- Job: the standing ring of a self-aligning roller bearing. It takes load from two rows of 18 barrel rollers into a housing.
- Datum: the bearing's centre, on its axis at mid-width.
- Housing: seat 90 H7, shoulder opening 83 mm, fillet up to 1 mm. Width 23 mm.
- Rollers: outermost points 41.489 mm from the centre, on lines 8.75° either side of the middle plane. Barrel radius 40 mm over the middle 6 mm; length 8 mm. Leave 0.011 mm of gap.
- The whole roller set tilts 1.5° any way about the centre.
- Grease arrives at mid-width, at any angle round the seat, and must pass inside between the rows.
- Assembly: the ring passes crosswise over cages 79 mm in diameter, then swings home over rollers that may hang up to 0.75 mm out.
- Load: up to 6.8 kN from one roller, rolling.
- 100,000 a year.

The rollers must tilt about the centre without binding, so the raceway is one sphere of radius 41.5 mm for both rows. Contact loads of 6.8 kN call for 100Cr6, hardened to about 61 HRC. The ring is turned from tube, drilled while soft, then hardened and ground, and the sphere is honed.

A groove 5.5 mm wide and 1 mm deep collects grease from any angle. Three 2.5 mm holes carry it inside, between the tracks. The wall is 2.5 mm under the groove.

The sphere ends 0.8 mm short of each face, which keeps the rollers' loaded middle on it to 2.0° of tilt. From there a 30° lead-in opens from 80.2 to 81.1 mm to gather hanging rollers; the 79 mm cages pass through. The lip lies 0.66 mm outside the sphere, so the worst rollers may need easing in. Outer corners of 1.8 × 2.4 mm clear the housing's fillet.

CAD program (CadQuery, mm):

```python
"""Outer ring."""

from math import cos, radians, sin, sqrt, tan
import cadquery as cq

OUTSIDE = 90  # ISO 15, for a housing of 90 H7
WIDTH = 23
HALF = WIDTH / 2
CORNER_W, CORNER_H, CORNER_R = 1.8, 2.4, 3  # ISO 582: clears a shoulder's fillet of 1
LEAD_IN, LEAD_ANGLE = 0.8, 30  # gathers swung-out rollers; the loaded track stays on the sphere to 1.5 degrees of tilt
GROOVE_W = 5.5
GROOVE_DEPTH = 1
GROOVE_FILLET = 0.5
GROOVE_R = OUTSIDE / 2 - GROOVE_DEPTH
OIL_HOLE, OIL_SINK = 2.5, 2.9
OIL_HOLES = 3
RACE_R = 41.5  # the raceway's sphere, about the bearing's centre


def ring_corner(seat):
    """The start, middle and end of the rounded corner between the ring's seat and its upper face."""
    chord = sqrt(CORNER_W**2 + CORNER_H**2)
    sagitta = CORNER_R - sqrt(CORNER_R**2 - (chord / 2)**2)
    middle = (
        seat - CORNER_W / 2 + sagitta * CORNER_H / chord,
        HALF - CORNER_H / 2 + sagitta * CORNER_W / chord,
    )
    return (seat, HALF - CORNER_H), middle, (seat - CORNER_W, HALF)


def lead_in():
    """The cone from the outer ring's upper face down to the sphere."""
    r = sqrt(RACE_R**2 - (HALF - LEAD_IN)**2)
    return (r + LEAD_IN * tan(radians(LEAD_ANGLE)), HALF), (r, HALF - LEAD_IN)


def below(point):
    """The point's mirror image in the lower half of the profile."""
    return point[0], -point[1]


lip, root = lead_in()
start, middle, end = ring_corner(OUTSIDE / 2)
groove_floor = GROOVE_W / 2 - GROOVE_DEPTH

ring = (
    cq.Workplane("XZ")
    .moveTo(*root)
    .lineTo(*lip)
    .lineTo(*end)
    .threePointArc(middle, start)
    # The lubrication groove, with flanks at 45 degrees
    .lineTo(OUTSIDE / 2, GROOVE_W / 2)
    .lineTo(GROOVE_R, groove_floor)
    .lineTo(GROOVE_R, -groove_floor)
    .lineTo(OUTSIDE / 2, -GROOVE_W / 2)
    .lineTo(*below(start))
    .threePointArc(below(middle), below(end))
    .lineTo(*below(lip))
    .lineTo(*below(root))
    .threePointArc((RACE_R, 0), root)  # the raceway
    .close()
    .revolve(360, (0, 0, 0), (0, 1, 0))
    .edges("%CIRCLE")
    .filter(lambda e: abs(e.radius() - GROOVE_R) < 1e-4)
    .fillet(GROOVE_FILLET)
)

for k in range(OIL_HOLES):
    angle = radians(k * 360 / OIL_HOLES)
    mouth = cq.Plane(
        origin=(GROOVE_R * cos(angle), GROOVE_R * sin(angle), 0),
        xDir=(-sin(angle), cos(angle), 0),
        normal=(cos(angle), sin(angle), 0),
    )
    ring = (
        ring.copyWorkplane(cq.Workplane(mouth))
        .pushPoints([(0, 0)])
        .cskHole(OIL_HOLE, OIL_SINK, 90, depth=OUTSIDE / 2 - RACE_R)
    )

result = ring
```
